- Carries the right edge of a tilting seat pad and locks its angle.
- Datum: the hinge axis, at the seat's middle, with the pad level.
- Hinge: a 14 mm bush in a fixed cheek, whose inner face is 187 mm from the middle; 2 mm must stay free beside it.
- Pad: a plywood board with its underside 21 mm above the hinge. Its 4.8 mm screws sit 160 mm from the middle, 62 mm ahead and 80 mm behind.
- Lock: an M8 knob in a weld nut with an 11 mm spigot, 2 mm long, enters holes in the cheek, 50 mm from the hinge. With the pad level, it stands 17 mm behind and 47 mm below the hinge.
- The pad's rear tilts down by up to 60 degrees. A 35 mm wide beam under the hinge has its top 82 mm below it.
- A rider of 800 N on the pad's rear edge loads the lock with 3 kN.
- The welded cheeks vary by a millimetre or so. 160 a year.

One folded angle of 4 mm sheet joins hinge, lock and pad. The upright leaf stands 185 mm from the middle, which leaves the 2 mm gap, with a 14.3 mm hole for the bush and an 11 mm hole for the nut's spigot. The spigot reaches 2 mm into the leaf, so 3 kN bears on 11 x 2 mm at 136 MPa. Mild steel yields at 235 MPa, so it will do.

The flange turns inward under the board. Its two screw holes are 9 x 5 mm slots, which let the ear shift 2 mm each way to suit the cheeks. The leaf ends 77 mm below the hinge. Its rear edge is slanted and the corner rounded to 15 mm, so that it sweeps 79 mm as the pad tilts and clears the beam by 3 mm. A leaf that ends 80 mm below the hinge sweeps 81.9 mm. That leaves only 0.1 mm to the beam, about as much as the hinge's own play, while the welded cheeks vary by a millimetre or so: such an ear strikes the beam on some seats. The left ear swings over the same beam, so its designer is asked to end its leaf 77 mm below the hinge too. The fit must still be tried on the first seat. It is laser-cut, bent once and zinc-plated after the nut is welded on.

The part in CadQuery (millimetres):

```python
"""Right pad ear. A knob in its nut enters one of the cheek's three holes, and locks the pad level, half tilted or tilted."""

import math
import cadquery as cq

CHEEK_X = 187
LEAF = 4
SIDE_GAP = 2
EAR_X = CHEEK_X - SIDE_GAP
PAD_LOCK = (50, 290)
PAD_SEAT = 21
EAR_SCREW_X = 160
EAR_SCREW_Y = (-62, 80)
EAR_SLOT = (9, 5)
PIVOT_BUSH = (14, 24, SIDE_GAP + LEAF + 1)
NUT_SPIGOT = (11, 2)


def polar(radius, angle, centre=(0, 0)):
    return (centre[0] + radius * math.cos(math.radians(angle)), centre[1] + radius * math.sin(math.radians(angle)))


front, back, top = -75, 100, PAD_SEAT - 2 * LEAF

flange = (
    cq.Workplane("XZ", origin=(0, back, 0))
    .moveTo(EAR_X, top - 1)
    .vLine(1)
    .tangentArcPoint((-2 * LEAF, 2 * LEAF))
    .hLine(-34)
    .vLine(-LEAF)
    .hLine(34)
    .tangentArcPoint((LEAF, -LEAF))
    .vLine(-1)
    .close()
    .extrude(back - front)
)

corners = [(front, -45, 20), (-35, -77, 30), (22, -77, 15), (back, 0, 10)]  # clears the beam by 3 as the pad tilts
plate = (
    cq.Workplane("YZ", origin=(EAR_X - LEAF, 0, 0))
    .polyline([(front, top), *[(y, z) for y, z, _ in corners], (back, top)])
    .close()
    .moveTo(*polar(*PAD_LOCK))
    .circle(NUT_SPIGOT[0] / 2)
    .moveTo(0, 0)
    .circle(PIVOT_BUSH[0] / 2 + 0.15)
    .extrude(LEAF)
)
for y, z, radius in corners:
    plate = plate.edges(cq.selectors.NearestToPointSelector((EAR_X - LEAF / 2, y, z))).fillet(radius)

# the slots let the ear shift to suit the welded cheeks
slots = (
    cq.Workplane("XY", origin=(0, 0, PAD_SEAT))
    .pushPoints([(EAR_SCREW_X, y) for y in EAR_SCREW_Y])
    .slot2D(*EAR_SLOT)
    .extrude(-LEAF)
)

result = flange.union(plate).cut(slots)
```
